A microplate in an imager's holder has 0.7 mm of play in its nest and must be pushed against the far wall with about 2 N, so that it always lies in the same place. The part lies in a groove 8.04 mm wide, parallel to the nest's edge, with its centreline 6.5 mm outside that edge. The groove's floor is level with the nest's floor, 4 mm below the rim. Two M2.5 threads in it are 8 mm apart on the centreline. Measured from the outer thread, the push is wanted 46 mm along, where the groove opens into the nest from 40 to 52 mm. The groove runs from 6 mm behind that thread to 52 mm ahead of it, and its corners have a radius of 3.1 mm. Plates are let straight down by hand, and their lowest flange is 2.4 mm high. Spilled buffer may reach the part. We need 240 a year.

A small force over a deflection that varies with each plate calls for a soft beam, so I mill a finger and its foot in one piece from acetal sheet, which buffer doesn't corrode.

The nose stands 1.5 mm into the nest. A plate against the far wall leaves 0.7, so the finger gives 0.8 mm. It is 4 mm wide, 2 thick and free over 34 mm: 3 x 2800 x 10.7 x 0.8 / 34³ = 1.8 N. The stress at its root is 62 / 5.3 = 12 MPa, low for acetal, and a 2 mm fillet eases the corner.

The foot, 16 x 8 mm, fills the groove's width, so the groove sets the preload and the screws only hold it down. The nose is upright for 2 mm, where the flange bears, then slopes back at 30 degrees to a height of 6. At the rim it stands out only 0.35 mm, so a descending plate meets the ramp and pushes the finger aside.

The part in FreeCAD (millimetres):

```python
"""Nest spring. x runs from the foot's end, 4 mm behind the outer thread, toward the nose; y from the groove's centreline, with the nest at -y; z up from the groove's floor."""

import math

import FreeCAD as App
import Part
from FreeCAD import Vector

SPRING_L, SPRING_T, SPRING_PAD, SPRING_FINGER, SPRING_OFF, SPRING_HOLES = 50, 2, 8, 4, 6.5, (0, 8)  # they bear on the lowest standard flange, 2.4 high
NOSE_R, NOSE_REACH, NOSE_H, NOSE_RAMP = 4, 1.5, 6, 30  # at the rim the ramp stands out 0.35, half the plate's play
CLEAR = {2.5: 2.9, 3: 3.4, 4: 4.5, 5: 5.5}


def line(x1, y1, x2, y2):
    """A straight edge of the outline."""
    return Part.makeLine(Vector(x1, y1, 0), Vector(x2, y2, 0))


def arc(x, y, radius, start, end):
    """An arc of the outline about (x, y), counterclockwise between two angles."""
    return Part.makeCircle(radius, Vector(x, y, 0), Vector(0, 0, 1), start, end)


NOSE = SPRING_L, NOSE_R - NOSE_REACH - SPRING_OFF
ramp = NOSE_RAMP

pad, edge, rise = SPRING_HOLES[1] + SPRING_PAD, -SPRING_PAD / 2, NOSE_H - SPRING_T
top = edge + SPRING_FINGER
corner, fillet = 1, 2

outline = [
    line(corner, edge, NOSE[0] - NOSE_R, edge),
    arc(NOSE[0], NOSE[1], NOSE_R, -180, 90),
    line(SPRING_L, top, pad + fillet, top),
    arc(pad + fillet, top + fillet, fillet, 180, 270),
    line(pad, top + fillet, pad, -edge - corner),
    arc(pad - corner, -edge - corner, corner, 0, 90),
    line(pad - corner, -edge, corner, -edge),
    arc(corner, -edge - corner, corner, 90, 180),
    line(0, -edge - corner, 0, edge + corner),
    arc(corner, edge + corner, corner, 180, 270),
]
spring = Part.Face(Part.Wire(outline)).extrude(Vector(0, 0, SPRING_T))

for x in SPRING_HOLES:
    spring = spring.cut(Part.makeCylinder(CLEAR[2.5] / 2, SPRING_T + 2, Vector(x + SPRING_PAD / 2, 0, -1)))

tip_r = NOSE_R - rise * math.tan(math.radians(ramp))
nose = Part.makeCone(NOSE_R, tip_r, rise, Vector(NOSE[0], NOSE[1], SPRING_T))

result = spring.fuse(nose).removeSplitter()
Part.show(result)
```
